Wanted: the pin on which a steam trap's bucket hangs. It also stops the bucket's fall at each discharge.

- Fork: a block 22 mm across two flats, with a 2.8 mm hole from flat to flat and a 7 mm bore crossing it in the middle.
- Stem in the bore: 5.9 mm across, also with a 2.8 mm hole.
- The pin must turn freely in both and cannot be allowed to work its way out.
- Load from the stem: up to 430 N one way and 140 N the other, about a million times a year.
- Water and steam at up to 185 °C.
- Taken out at the yearly service with pliers, from one side.
- 1,000 a year.

A million load changes a year make bending fatigue the governing case. Shear is only 430 / (2 × 4.9) = 44 MPa. The pin is 2.5 mm cold-drawn 304 wire, which turns freely in the 2.8 mm holes. I estimate bending at about three quarters of the wire's fatigue limit, still to be tested. At 2 mm the stress would nearly double.

It is 26 mm long under a 5 mm head, 1 mm thick. A 0.8 mm cross hole 2 mm from the end takes a split pin, which sits 2 mm beyond the far flat and leaves some end float. One bent wire is all that has to be undone at service.

A 0.3 mm chamfer leads the pin through the three holes. The wire is cut, headed, cross-drilled and tumbled.

The model, in OpenSCAD:

```openscad
// Eye pin.

$fn = 96;

EYE_PIN_D = 2.5;
EYE_PIN_L = 26;
EYE_PIN_END = 2;
EYE_PIN_HEAD_D = 5;
EYE_PIN_HEAD = 1;
EYE_PIN_LEAD = 0.3;
SPLIT_PIN_D = 0.8;

// Pin and head, turned in one profile
module pin() {
    rotate_extrude()
        polygon([
            [0, -EYE_PIN_L],
            [EYE_PIN_D / 2 - EYE_PIN_LEAD, -EYE_PIN_L],
            [EYE_PIN_D / 2, EYE_PIN_LEAD - EYE_PIN_L],
            [EYE_PIN_D / 2, 0],
            [EYE_PIN_HEAD_D / 2, 0],
            [EYE_PIN_HEAD_D / 2, EYE_PIN_HEAD],
            [0, EYE_PIN_HEAD]
        ]);
}

module split_pin_hole() {
    translate([0, 0, EYE_PIN_END - EYE_PIN_L])
        rotate([90, 0, 0])
            cylinder(d = SPLIT_PIN_D, h = 2 * EYE_PIN_D, center = true);
}

difference() {
    pin();
    split_pin_hole();
}
```
